Coolant must be kept off a belt drive on the side of a robot's wrist. Design its cover, for 1,500 robots a year.

The machined face it closes, with the tilt axis as origin:
- It reaches from x = -48, where it is 104 mm high with 36 mm corner radii, to x = 116, where it is 84 mm high with radii of 33.
- Two M6 threads, 16 deep, at x = 32, y = ±32. A gasket lies between, under the cover's rim and round both threads.

What stands on that face:
- Discs of Ø35 at x = 0 and 79.8, 14.5 mm high, with screw heads in their middles up to 16.2.
- A Ø24 roller at (56, 25), 12.5 high, with a screw head near its middle up to 15.
- A gauge fitting at (-35, 12), Ø13, 6 high.

The cover may stand out by 28 mm at most, since the wrist enters narrow openings. No screw head may catch on a workpiece, and liquid should run off.

A shallow shell with a fixed outline, made 1,500 times a year, is a die casting: A380 with 2.5 mm walls and 3° of draft at its sides. It is painted.

The cover follows the face's outline and is 23.5 mm high along its middle. Inside, that leaves 21 mm, enough for the 16.2 mm screw heads. The roof falls by 0.14 mm per millimetre to both sides, so liquid runs off. Over the rims of the discs there is still about 4 mm of air. The roof's edge is rounded to 6 mm.

Two hollow posts stand inside at the M6 threads. They end level with the rim and rest on the gasket too, so the screws cannot pull the roof far down; it bends only as much as it takes to press the rim on the gasket. They start at Ø12 and widen upward. The countersinks lie 5.5 mm below the ridge, which at y = 32 puts the heads' middles 1 mm under the sloping roof and their outer edges just flush with it. Pins in the die form these holes, so nothing needs drilling.

CAD program (CadQuery, mm):

```python
"""Side cover."""

import cadquery as cq

CHEEK_REAR = (-48, 52, 36)  # an end of the machined face and of its cover: x, half height, corner radius
COVER_FRONT, COVER_HIGH, COVER_EDGE = (116, 42, 33), 23.5, 6
COVER_FALL, COVER_WALL = 0.14, 2.5
COVER_SCREWS, COVER_SINK = [(32, -32), (32, 32)], 5.5  # their heads lie so far under the ridge


def turned(profile):
    """A (radius, height) profile revolved about Z."""
    return cq.Workplane("XZ").polyline(profile).close().revolve(360, (0, 0, 0), (0, 1, 0))


def cheek_outline(inset=0):
    (x0, h0, r0), (x1, h1, r1) = CHEEK_REAR, COVER_FRONT
    points = [
        (x0 + inset, inset - h0),
        (x1 - inset, inset - h1),
        (x1 - inset, h1 - inset),
        (x0 + inset, h0 - inset),
    ]
    return (
        cq.Sketch()
        .polygon(points + points[:1])
        .vertices("<X")
        .fillet(r0 - inset)
        .reset()
        .vertices(">X")
        .fillet(r1 - inset)
        .reset()
    )


def cover_form(inset):
    """A cover's outside, or with an inset its hollow: drafted sides under a ridged roof."""
    top = COVER_HIGH - inset
    eaves = top - 60 * COVER_FALL
    roof = (
        cq.Workplane("YZ")
        .workplane(offset=-60)
        .polyline([(-60, -1), (60, -1), (60, eaves), (0, top), (-60, eaves)])
        .close()
        .extrude(200)
    )
    return (
        cq.Workplane("XY")
        .placeSketch(cheek_outline(inset))
        .extrude(COVER_HIGH + 1, taper=3)
        .intersect(roof)
        .edges()
        .filter(lambda e: e.BoundingBox().zmin > 1 and abs(e.Center().y) > 0.1)
        .fillet(COVER_EDGE - inset)
    )


hollow = cover_form(COVER_WALL)
boss = turned([(0, 0), (6, 0), (7, COVER_HIGH - 10.5), (9.5, COVER_HIGH), (0, COVER_HIGH)])
for x, y in COVER_SCREWS:
    hollow = hollow.cut(boss.translate((x, y, 0)))

head = COVER_HIGH - COVER_SINK
cover = cover_form(0).cut(hollow)
screw = turned([(0, 0), (3.3, 0), (3.9, head - 2.85), (6.75, head), (7, COVER_HIGH), (0, COVER_HIGH)])
for x, y in COVER_SCREWS:  # cored and countersunk
    cover = cover.cut(screw.translate((x, y, 0)))

result = cover
```
